A laser cutting head rides up and down on a short linear rail. The rail lies in a channel that is open at its lower end, about 100 mm above the cut, and hot spatter flies up into it. Close that opening.

Depths are measured forward from the back of the slide's body, widths from its middle:
- The body's lower end face is 90 mm wide and 33 mm deep. The channel in it is 74 mm wide and starts at a depth of 10 mm.
- Two M4 threads in that face, at 5 mm depth and 30 mm to each side.
- The moving block's back face passes at 26 mm depth, over the middle 60 mm of width. At mid-travel its lower end is 7 mm above the body's lower end face. It travels 14 mm each way and must never touch.
- 200 a year.

Over the middle 60 mm the opening can only be closed as far as the moving block, so I cover it to within 1 mm of the block's path. While the block is down at the plate, two corners of about 7 × 8 mm beside it stay open. The block never passes there, so this misses the brief: the plate must get an ear on each side, 12 mm wide and 8 mm long, that runs to the front of the body 1 mm clear of the block. When the block stands higher, up to 21 mm above the body's lower end, the front 8 mm of the channel is open over its whole 74 mm width, and with the ears still over 62 mm. The block's underside then stops most of what flies straight up, but slanting spatter can still reach the rail, so the rail must be checked and wiped whenever the plate is scraped. A flat plate is enough. It is 25 mm deep, from the back of the body to 1 mm short of the block, and 86 mm wide, so it overlaps the 74 mm channel by 6 mm on each side and stays 2 mm inside the body's edges.

Two 4.5 mm holes, 5 mm from the rear edge and 60 mm apart, take the M4 screws. The plate comes off from below when it needs scraping clean.

I take 2 mm stainless 304. Spatter would burn paint off, and this needs none; the plate is stiff enough to hold the narrow gap while standing out from two screws. It is cut by laser, with 2 mm corner radii and no bends.

The part in build123d (millimetres):

```python
"""Slide shield.

x runs forward, with the back of the slide's body at x = 62; y runs across from its middle.
The upper face, z = 2, lies against the body's lower end.
"""

import math
from typing import NamedTuple
from build123d import *

CLEAR = {3: 3.4, 4: 4.5, 5: 5.5, 6: 6.6, 8: 9, 10: 11, 12: 13.5, 16: 18}


def grid_of(firsts, seconds):
    return [(a, b) for a in firsts for b in seconds]


def both(size):
    return -size, size


COVER_THICK = 2
SLIDE_BACK = 62
SLIDE_HALF = 45
SADDLE_X = (88, 140)
SHIELD_SCREWS = grid_of((SLIDE_BACK + 5,), both(30))


def corners(points, inset=0):
    """Corners (a, b) or (a, b, radius), moved in by inset, as start, middle, end and signed radius of their arcs."""
    turning = math.copysign(1, sum(p[0] * q[1] - q[0] * p[1] for p, q in zip(points, points[1:] + points[:1])))
    found = []
    for before, here, after in zip(points[-1:] + points[:-1], points, points[1:] + points[:1]):
        come, go = (Vector(here[:2]) - Vector(before[:2])).normalized(), (Vector(after[:2]) - Vector(here[:2])).normalized()
        bend = math.atan2(come.cross(go).Z, come.dot(go))
        left = Vector(-come.Y - go.Y, come.X + go.X).normalized()
        tip = Vector(here[:2]) + left * (turning * inset / math.cos(bend / 2))
        radius = max(here[2] - inset * turning * math.copysign(1, bend), 1 if inset else 0) if len(here) > 2 else 0
        run = radius * math.tan(abs(bend) / 2)
        found.append((tip - come * run, tip + left * math.copysign(radius / math.cos(bend / 2) - radius, bend), tip + go * run, math.copysign(radius, bend)))
    return found


def outline(points, inset=0):
    arcs, edges = corners(points, inset), []
    for (start, middle, end, radius), following in zip(arcs, arcs[1:] + arcs[:1]):
        if radius:
            edges.append(Edge.make_three_point_arc(start, middle, end))
        if (following[0] - end).length > 1e-6:
            edges.append(Edge.make_line(end, following[0]))
    return Face(Wire(edges))


def oblong(firsts, seconds, radius=0):
    (a0, a1), (b0, b1) = sorted(firsts), sorted(seconds)
    return [(a, b, radius) if radius else (a, b) for a, b in ((a0, b0), (a1, b0), (a1, b1), (a0, b1))]


class Blank(NamedTuple):
    """A flat piece: its outline, round holes as (diameter, spots), and windows."""
    thick: float
    points: list
    holes: list = []
    windows: list = []


SLIDE_SHIELD = Blank(COVER_THICK, oblong((SLIDE_BACK, SADDLE_X[0] - 1), both(SLIDE_HALF - 2), 2), [(CLEAR[4], SHIELD_SCREWS)])  # keeps spatter off the rail
blank = SLIDE_SHIELD

with BuildPart() as piece:
    with BuildSketch():
        add(outline(blank.points))
        for d, spots in blank.holes:
            with Locations(*spots):
                Circle(d / 2, mode=Mode.SUBTRACT)
        for window in blank.windows:
            add(outline(window), mode=Mode.SUBTRACT)
    extrude(amount=blank.thick)

result = piece.part
```
